- Covers the back and sides of a touch panel on a robot's chest, so that guests see a finished edge.
- Panel: 318 x 196 mm, 14 mm thick, corners 8 mm; its sides narrow by 3° toward the back. Datum: centre of the glass.
- Behind it a steel hanger is screwed into the panel's VESA 75 threads (M4), through this part.
- Two USB-C plugs, 12.35 x 6.5 mm, enter the lower edge 82 mm left and 52 mm right of centre as seen from the front, 7.5 mm behind the glass.
- The glass must stay free for swiping to its very edge.
- No load but the clamping; wiped daily; 150 a year.

A shallow pan with tapered sides is what vacuum forming does well, and it needs only a cheap mould. The material is ABS with a 1.8 mm wall, painted.

The sides follow the panel's 3° taper, which also frees the pan from its mould, and leave 0.6 mm round it. They end 2 mm behind the glass, so a finger swiping off the edge meets no rim. The outer edge at the back is rounded to 3.8 mm.

Two notches, 16 mm wide and open at the rim, let the plugs in. Their floor lies 11 mm behind the glass, 0.25 mm past the plug's body, so the panel drops in from the front. Four 4.5 mm holes on the 75 mm square let the hanger's screws clamp the floor between steel and panel; the tray needs no screws of its own.

The part in FreeCAD (millimetres):

```python
"""Screen tray."""

import math

import FreeCAD as App
import Part
from FreeCAD import Vector

CLEAR = {2: 2.4, 2.5: 2.9, 3: 3.4, 4: 4.5, 5: 5.5, 6: 6.6, 8: 9}  # ISO 273 clearance holes


def grid(xs, ys):
    return [(x, y) for x in xs for y in ys]


def corners(dx, dy, x=0, y=0):
    return grid((x - dx / 2, x + dx / 2), (y - dy / 2, y + dy / 2))


SCREEN_W = 318
SCREEN_H = 196
SCREEN_T = 14
SCREEN_R = 8
SCREEN_PLUGS = (-82, 52)
TRAY_WALL, TRAY_RIM, TRAY_DRAFT = 1.8, 2, 3
TRAY_NOTCH = (16, -11)  # round a USB-C plug of 12.35 x 6.5: width, floor
VESA = corners(75, 75)  # VESA 75


def screen_outline(grow, z):
    """The screen's rounded outline, grown all round, at height z."""
    x, y, r = SCREEN_W / 2 + grow, SCREEN_H / 2 + grow, SCREEN_R + grow
    up = Vector(0, 0, 1)
    return Part.Wire([
        Part.makeLine(Vector(-x + r, -y, z), Vector(x - r, -y, z)),
        Part.makeCircle(r, Vector(x - r, -y + r, z), up, 270, 360),
        Part.makeLine(Vector(x, -y + r, z), Vector(x, y - r, z)),
        Part.makeCircle(r, Vector(x - r, y - r, z), up, 0, 90),
        Part.makeLine(Vector(x - r, y, z), Vector(-x + r, y, z)),
        Part.makeCircle(r, Vector(-x + r, y - r, z), up, 90, 180),
        Part.makeLine(Vector(-x, y - r, z), Vector(-x, -y + r, z)),
        Part.makeCircle(r, Vector(-x + r, -y + r, z), up, 180, 270),
    ])


def tray_body(wall=0, past=0):
    """In the screen's frame: the glass lies in z = 0 and looks along +z."""
    slope = math.tan(math.radians(TRAY_DRAFT))
    grow = 0.6 + TRAY_WALL - wall + (past - TRAY_RIM) * slope
    top = past - TRAY_RIM
    bottom = -SCREEN_T - TRAY_WALL + wall
    body = Part.makeLoft(
        [screen_outline(grow - (top - bottom) * slope, bottom), screen_outline(grow, top)],
        True,
        True,
    )
    edges = [e for e in body.Edges if abs(e.CenterOfMass.z - bottom) < 0.01]
    return body.makeFillet(2 + TRAY_WALL - wall, edges)


part = tray_body().cut(tray_body(TRAY_WALL, 1))

for x, y in VESA:
    part = part.cut(
        Part.makeCylinder(CLEAR[4] / 2, TRAY_WALL + 2, Vector(x, y, -SCREEN_T - TRAY_WALL - 1))
    )

for x in SCREEN_PLUGS:
    corner = Vector(x - TRAY_NOTCH[0] / 2, -SCREEN_H / 2 - 4, TRAY_NOTCH[1])
    part = part.cut(Part.makeBox(TRAY_NOTCH[0], 8, SCREEN_T, corner))

result = part.removeSplitter()
Part.show(result)
```
